A small flywheel steadies the closing stroke of a circuit breaker. It sits on the pinion shaft of the charging gear. Early in each closing, a single gear tooth catches the standing pinion and jerks it into motion. If the steel rim were fixed to the shaft, that tooth would have to start the rim as well. So the rim must follow softly, through an elastic piece between it and its hub.

The hub is a steel sleeve, 32 mm outside and 30.8 mm long, keyed to the shaft. The rim has a 46 mm bore and is 24 mm wide. Hub and rim are flush at one end. The elastic piece alone carries and centres the rim, and passes all torque between the two.

Aim for a twisting stiffness of about 220 N m per radian. It has to last 10,000 closings in indoor air. Quantity: 1,000 a year.

Hub and rim leave a ring-shaped gap 7 mm deep, and a rubber tube bonded into it does the whole job. Twisting loads it in shear, all round and evenly, while the same rubber keeps the rim centred.

I make it 24 mm long, the full width of the rim, for the largest bond. Hardness then sets the stiffness. Polyurethane of 70 Shore A has a shear modulus of roughly 1.5 MPa. That gives 4π x 1.5 x 24 / (1/16.05² - 1/22.95²) = 228,000 N mm, or 228 N m per radian, close to the 220 asked. The modulus varies between batches, so this is to be tested.

Polyurethane resists tearing and bonds well to steel. The tube is 45.9 mm outside and 32.1 mm inside, which leaves 0.05 mm all round for adhesive on both faces. At 1,000 a year it is cut from tube, with no mould to pay for.

The part in FreeCAD (millimetres):

```python
"""Flywheel bush. Bonded between hub and rim, 220 N m/rad: the entry tooth starts the bare pinion, and the rim follows softly."""

import FreeCAD as App
import Part
from FreeCAD import Vector

END_PLAY = 0.2
PLATE_T = 5
LEFT = -47
LEFT_OUT = LEFT - PLATE_T
BOSS_L = {25: 18, 20: 12}
LEFT_BOSS = LEFT_OUT + BOSS_L[25]
SMALL_HUB_D = 32
FLYWHEEL_BORE = 46
FLYWHEEL_Y = (LEFT_BOSS + 1, -9)
FLYWHEEL_T = FLYWHEEL_Y[1] - FLYWHEEL_Y[0]
outer = FLYWHEEL_BORE - END_PLAY / 2
bore = SMALL_HUB_D + END_PLAY / 2
length = FLYWHEEL_T

tube = Part.makeCylinder(outer / 2, length).cut(Part.makeCylinder(bore / 2, length))

result = tube
Part.show(result)
```
